We need the short piece that joins a wheelchair's side frame to its mast, one on each side, 300 a year. Take the mast's outer face as datum: a flat, upright 5 mm steel web. The frame tube coming from the rear is 30 mm square outside with a 4 mm wall, and its end is mitred at 25 degrees. Its centre line ends 25.9 mm out from the web, at the same height as your piece, and it arrives 50 degrees off the square to the web. Both neighbours are mild steel and can be welded to. The chair is used indoors, on floors that get mopped.

The load comes from the castor: 450 N upward, 512 mm behind your piece and 87 mm outside the web. Assume your piece takes all of it.

The castor's force mostly twists this piece: 450 N x 512 mm = 230 N m. It also bends it, with 450 x 87 mm = 39 N m. A flat gusset is poor in torsion, so I use a closed section, the same 30 mm square as the tube it meets, in S235 that welds without fuss.

With a 4 mm wall the twist gives 230,000 / (2 x 26² x 4) = 43 MPa in shear, and the bending about 14 MPa. The wall also gives the fillet welds enough metal.

One end is sawn square for the web. The other is mitred at 25 degrees, half the turn, so that both tubes show the same cut face and their walls meet all round. On its centre line the piece is 25.9 mm long. Two saw cuts make it, and the same piece turned over serves the other side.

CAD program (build123d, mm):

```python
"""Mast rail. Carries the side frame's bending into the mast. Origin on the centre line at the mitred end; z runs to the mast's outer face, at MAST_RAIL_L, and x points forward."""

import math
from build123d import *

RAIL, RAIL_X = 30, 228
RAIL_WALL, RAIL_R = 4, 6  # hot-finished square tube
CORNER_Y, CORNER_TURN, CORNER_L = 222, 40, 120
MAST_X = 125


def sin(angle):
    return math.sin(math.radians(angle))


def cos(angle):
    return math.cos(math.radians(angle))


def tan(angle):
    return math.tan(math.radians(angle))


CORNER_END = (RAIL_X - CORNER_L * sin(CORNER_TURN), CORNER_Y - CORNER_L * cos(CORNER_TURN))
MAST_RAIL_TURN, MAST_RAIL_L = 90 - CORNER_TURN, CORNER_END[0] - MAST_X


def outline(points):
    """A closed outline through corners (a, b) or (a, b, radius)."""
    edges, ends = [], []
    for before, corner, after in zip(points[-1:] + points[:-1], points, points[1:] + points[:1]):
        p, radius = Vector(*corner[:2]), corner[2] if len(corner) > 2 else 0
        u, v = (Vector(*before[:2]) - p).normalized(), (Vector(*after[:2]) - p).normalized()
        half = math.acos(max(-1, min(1, u.dot(v)))) / 2
        reach = radius / math.tan(half)
        ends.append((p + u * reach, p + v * reach))
        edges.append([Edge.make_three_point_arc(p + u * reach, p + (u + v).normalized() * (radius / math.sin(half) - radius), p + v * reach)] if radius else [])
    for k, (a, b) in enumerate(zip(ends, ends[1:] + ends[:1])):
        if (a[1] - b[0]).length > 1e-5:
            edges[k].append(Edge.make_line(a[1], b[0]))
    face = Face(Wire([e for some in edges for e in some]))
    return face if face.normal_at().Z > 0 else -face


def prism(face, start, end, plane=Plane.XY, mode=Mode.ADD):
    """Extrudes an outline that lies on the plane, from start to end along its normal."""
    extrude(plane.offset(start) * face, end - start, dir=plane.z_dir, mode=mode)


def rounded(xs, ys, r):
    return outline([(xs[0], ys[0], r), (xs[1], ys[0], r), (xs[1], ys[1], r), (xs[0], ys[1], r)])


def centred(w, h, r):
    return rounded((-w / 2, w / 2), (-h / 2, h / 2), r)


def rail_tube(start, end):
    prism(centred(RAIL, RAIL, RAIL_R), start, end)
    prism(centred(RAIL - 2 * RAIL_WALL, RAIL - 2 * RAIL_WALL, RAIL_R - RAIL_WALL), start, end, mode=Mode.SUBTRACT)


with BuildPart() as p:
    rail_tube(-RAIL, MAST_RAIL_L)
    split(bisect_by=Plane(origin=(0, 0, 0), z_dir=(tan(MAST_RAIL_TURN / 2), 0, 1)))

result = p.part
```
